The carrier rocks 9° each way about a shaft and so puts a toy's motion into forward, neutral or reverse.

Datum: the shaft's axis and the plane between this carrier and its twin; z points away from the twin. It runs on a 6 mm nylon collar. The sun gear, the output gear and three loose gears all have 14 stub teeth of module 0.6, with tips at 9.42 mm diameter. The output sits on a 2 mm steel axle 12 mm from the shaft, and the axle passes through the carrier's plane. The output's teeth start at z = 2.75, the sun's at z = 4.75. Two loose gears mesh with the sun. The third meshes with the second, not with the sun, and gives reverse. The loose gears occupy z = 4.7 to 9.3 on headed 2 mm steel pins. Tooth force is 11.4 N.

A control rod moves the carrier through a notch 4.24 mm wide, 19 mm from the axis, 90° round from the output. Room: z = 0 to 9.6, radius 16.6 mm except at the rod and beyond the output, where the teeth of the crown gear it drives stand 15.7 mm from the axis, from z = 3.1 up. The rim shows. Make 100,000 a year.

The depth of mesh must not depend on the child's hand, so the carrier stops itself. A curved slot, 2.15 mm wide at 12 mm radius, runs over the output's axle, and its ends meet the axle at 9.4° either way. That is 0.4° past the pitch distance, and takes about 0.04 mm of the gears' 0.18 mm backlash.

The pins follow from the gears. The forward and middle ones lie 8.4 mm from the axis, one pitch distance from the sun. The reverse one lies at 9.8 mm, where its teeth clear the sun's by 0.4 mm. In neutral the forward gear clears the output by 0.3 mm.

Acetal runs dry on the nylon collar. The web is 2.4 mm thick, and bosses make the seats of the pressed pins about 4.4 mm deep. A loose gear loads its pin with 23 N at 2.4 mm from the boss, about 70 MPa in the steel. The finger for the rod has a round end 4 mm wide on a neck of 2.8 mm. A fluted rim of 16 mm radius shows the movement, and it is left open where the output gear stands.

The part in build123d (millimetres):

```python
"""Carrier. +X points at the output in neutral, +Y up; the finger below stands in the control rod."""

import math
from build123d import *

DRAFT = 0.6  # degrees
TAPER = math.tan(math.radians(DRAFT))
GEAR_PLAY = 0.2
PIN_PLAY = 0.15
LEAD = 0.4  # lead-in chamfers
DOWEL, DOWEL_HOLE = 2, 1.97  # knurled steel pins and their seats
SELECT = 0.6
SELECTOR_TEETH = 14  # suns, planets and outputs


def polar(radius, angle, centre=(0, 0)):
    return centre[0] + radius * math.cos(math.radians(angle)), centre[1] + radius * math.sin(math.radians(angle))


def corner(a, b, c):
    """The angle between the sides a and b of a triangle whose third side is c."""
    return math.degrees(math.acos((a * a + b * b - c * c) / (2 * a * b)))


SELECTOR_Z = 28.5
CARRIER_R, CARRIER_WEB, CARRIER_END, CARRIER_HUB = 16, 2.55, 9.2, 9
COLLAR_D = 6
PLANET_BOSS, PLANET_SPAN = 5, (4.7, 9.3)
OUTPUT_OFFSET = 12
MESH = SELECT * SELECTOR_TEETH  # between any two gears of a selector
REVERSE_ORBIT, SWING = 9.8, 9  # the reverse planet clears the sun; a carrier's swing from neutral into mesh
FORWARD_ANGLE, REVERSE_ANGLE = (corner(orbit, OUTPUT_OFFSET, MESH) + SWING for orbit in (MESH, REVERSE_ORBIT))
PLANET_PINS = [polar(MESH, FORWARD_ANGLE), polar(MESH, -REVERSE_ANGLE - corner(MESH, REVERSE_ORBIT, MESH)), polar(REVERSE_ORBIT, -REVERSE_ANGLE)]
FINGER_R = SELECTOR_Z - 9.5


def disc(d, *places):
    with BuildSketch() as sketch:
        with Locations(*(places or [(0, 0)])):
            Circle(d / 2)
    return sketch.sketch


def rect(x0, y0, x1, y1, radius=0):
    (x0, x1), (y0, y1) = sorted((x0, x1)), sorted((y0, y1))
    return outline((x0, y0, radius), (x1, y0, radius), (x1, y1, radius), (x0, y1, radius))


def outline(*points):
    """A polygon; a third number rounds that corner."""
    area = sum(a[0] * b[1] - b[0] * a[1] for a, b in zip(points, [*points[1:], points[0]]))
    with BuildSketch() as sketch:
        Polygon(*[point[:2] for point in (points if area > 0 else points[::-1])], align=None)
        for radius in {point[2] for point in points if len(point) > 2 and point[2]}:
            spots = [point[:2] for point in points if point[2:] == (radius,)]
            fillet([v for v in sketch.vertices() if any(math.dist((v.X, v.Y), spot) < 1e-4 for spot in spots)], radius)
    return sketch.sketch


def arc(r0, r1, start, end):
    with BuildSketch() as sketch:
        with BuildLine():
            for radius in (r0, r1):
                ThreePointArc(polar(radius, start), polar(radius, (start + end) / 2), polar(radius, end))
            for angle in (start, end):
                Line(polar(r0, angle), polar(r1, angle))
        make_face()
    return sketch.sketch


def prism(sketch, z0, z1, taper=DRAFT):
    """The sketch at z0, drawn out to z1 and narrowing on the way."""
    way = 1 if z1 > z0 else -1
    solids = extrude(Pos(0, 0, z0) * sketch, abs(z1 - z0), dir=(0, 0, way), mode=Mode.PRIVATE).solids()
    if taper:
        sides = lambda solid: [face for face in solid.faces() if abs(face.normal_at().Z) < 0.5]
        solids = [solid.draft(sides(solid), Plane((0, 0, z0), z_dir=(0, 0, way)), taper) for solid in solids]
    return Part(solids)


def pad(sketch, z0, z1, taper=DRAFT):
    add(prism(sketch, z0, z1, taper))


def pocket(sketch, z0, z1, taper=DRAFT):
    cut(prism(sketch, z0, z1, taper))


def plate(sketch, z0, z1):
    """Teeth and walls to 3 mm, which need no draft."""
    pad(sketch, z0, z1, 0)


def hole(sketch, z0, z1):
    pocket(sketch, z0, z1, 0)


def taper_of(length):
    """Short seats need no draft."""
    return 0 if length <= 3 else TAPER


def bore(d, z0, z1, *places, straight=False):
    """Round holes to z1, with a lead-in at their mouth z0."""
    taper = 0 if straight else taper_of(abs(z1 - z0))
    lead, end = math.copysign(LEAD, z1 - z0), d / 2 - abs(z1 - z0) * taper
    core = turned((0, z0), (d / 2 + LEAD, z0), (d / 2 - LEAD * taper, z0 + lead), (end, z1), (0, z1))
    cut(*[Pos(at) * core for at in places or [(0, 0)]])


def cut(*solids):
    add(list(solids), mode=Mode.SUBTRACT)


def turned(*points):
    """A profile in (radius, z), revolved about z."""
    return revolve(Plane.XZ * outline(*points), Axis.Z, mode=Mode.PRIVATE)


boss_end, half = PLANET_SPAN[0] - 0.1, (DOWEL + PIN_PLAY) / 2
with BuildPart() as carrier:
    add(turned((0, 0.15), (CARRIER_R - 1.4, 0.15), (CARRIER_R, 1.6), (CARRIER_R, CARRIER_WEB), (0, CARRIER_WEB)))
    plate(disc(4, (0, -FINGER_R)) + rect(-1.4, -FINGER_R, 1.4, -13), 0.15, CARRIER_WEB)
    pad(arc(CARRIER_R - 1.4, CARRIER_R, 30, 280), CARRIER_WEB, CARRIER_END)
    hole(Sketch() + [Rot(0, 0, angle) * rect(CARRIER_R - 0.3, -0.4, CARRIER_R + 1, 0.4) for angle in range(35, 280, 8)], CARRIER_END, CARRIER_END - 2)  # milled rim
    plate(disc(PLANET_BOSS, *PLANET_PINS) + disc(CARRIER_HUB), CARRIER_WEB, boss_end)
    hole(disc(DOWEL_HOLE, *PLANET_PINS), 0, boss_end)
    bore(COLLAR_D + GEAR_PLAY, 0.15, boss_end)
    # The ends of this slot stop on the outputs' axle, and set the depth of mesh
    hole(arc(OUTPUT_OFFSET - half, OUTPUT_OFFSET + half, -SWING, SWING) + disc(2 * half, *[polar(OUTPUT_OFFSET, way * SWING) for way in (1, -1)]), 0, CARRIER_WEB)

result = carrier.part
```
